- Closes the front or the rear of a rectangular frame under a robot car's deck. One design must serve at both ends.
- Positions are from the beam's middle, y across the car and z up.
- Front brackets: M4 at y ±18 mm, z 0. Rear bracket: M4 at y ±9 mm, z 0.
- The two side members butt against its inner face. Their outer faces are 99 mm apart, and they are 27 mm tall.
- The deck's underside lies at z = 13.5 mm, and the floor 33 mm below the beam's middle.
- Pupils bolt on parts from a set with M4 screws on a 9 mm grid.
- Worst load: the whole car, 10 N, picked up by one end of this beam.
- Dry classrooms; 4,000 pieces a year.

The grid settles most of this piece. Eleven columns by three rows make 99 × 27 mm, which covers the ends of the side members exactly. Columns at 9 and 18 mm serve both bracket patterns, so one mould makes front and rear.

It is moulded in ABS, 4 mm thick, with 1° of draft from the middle plane and 0.6 mm rounded edges for small hands. The 4.2 mm holes clear M4, and 0.3 mm chamfers lead the screws in. Two windows, 10.5 mm square, sit at 36 mm from the middle.

Lifted by one end, the beam bears on the deck above it. Even if only the rear screw at 9 mm held it, the moment would be 10 N × 40.5 mm = 405 N mm. A column of three holes leaves a section modulus of about 280 mm³, so the stress is 1.5 MPa. ABS bears many times that.

The part in CadQuery (millimetres):

```python
"""Short beam, from its middle. x lies across the car (the brief's y), y is upright (the brief's z) and z goes through the thickness."""

import cadquery as cq

SIDES = (-1, 1)
GRID = 9
GRID_HOLE = 4.2  # M4 clearance
LEAD_IN = 0.3
BEAM_ROWS = 3
SHORT_COLUMNS = 11
BEAM_H, BEAM_T = BEAM_ROWS * GRID, 4
BEAM_CORNER, BEAM_EDGE, BEAM_DRAFT = 1.5, 0.6, 1
WINDOW = 10.5
SHORT_WINDOW_AT = 4 * GRID

columns = SHORT_COLUMNS
window_at = SHORT_WINDOW_AT
window_l = WINDOW

windows = [(side * window_at, 0) for side in SIDES]
grid = [((i - (columns - 1) / 2) * GRID, (k - (BEAM_ROWS - 1) / 2) * GRID) for i in range(columns) for k in range(BEAM_ROWS)]
holes = [(x, y) for x, y in grid if y or abs(abs(x) - window_at) > window_l / 2]

outline = cq.Sketch().rect(columns * GRID, BEAM_H).vertices().fillet(BEAM_CORNER)
window = cq.Sketch().rect(window_l, WINDOW).vertices().fillet(0.5)

# Upper half, drafted from the middle plane
half = (
    cq.Workplane("XY")
    .placeSketch(outline)
    .extrude(BEAM_T / 2, taper=BEAM_DRAFT)
    .faces(">Z")
    .edges()
    .fillet(BEAM_EDGE)
)
opening = cq.Workplane("XY").placeSketch(window).extrude(BEAM_T, taper=-BEAM_DRAFT)
for x, y in windows:
    half = half.cut(opening.translate((x, y, 0)))

part = half.mirror("XY", union=True)
part = (
    part.faces(">Z")
    .workplane(origin=(0, 0, 0))
    .pushPoints(holes)
    .hole(GRID_HOLE)
)
part = (
    part.edges("%CIRCLE")
    .filter(lambda e: e.IsClosed())
    .chamfer(LEAD_IN)
)

result = part
```
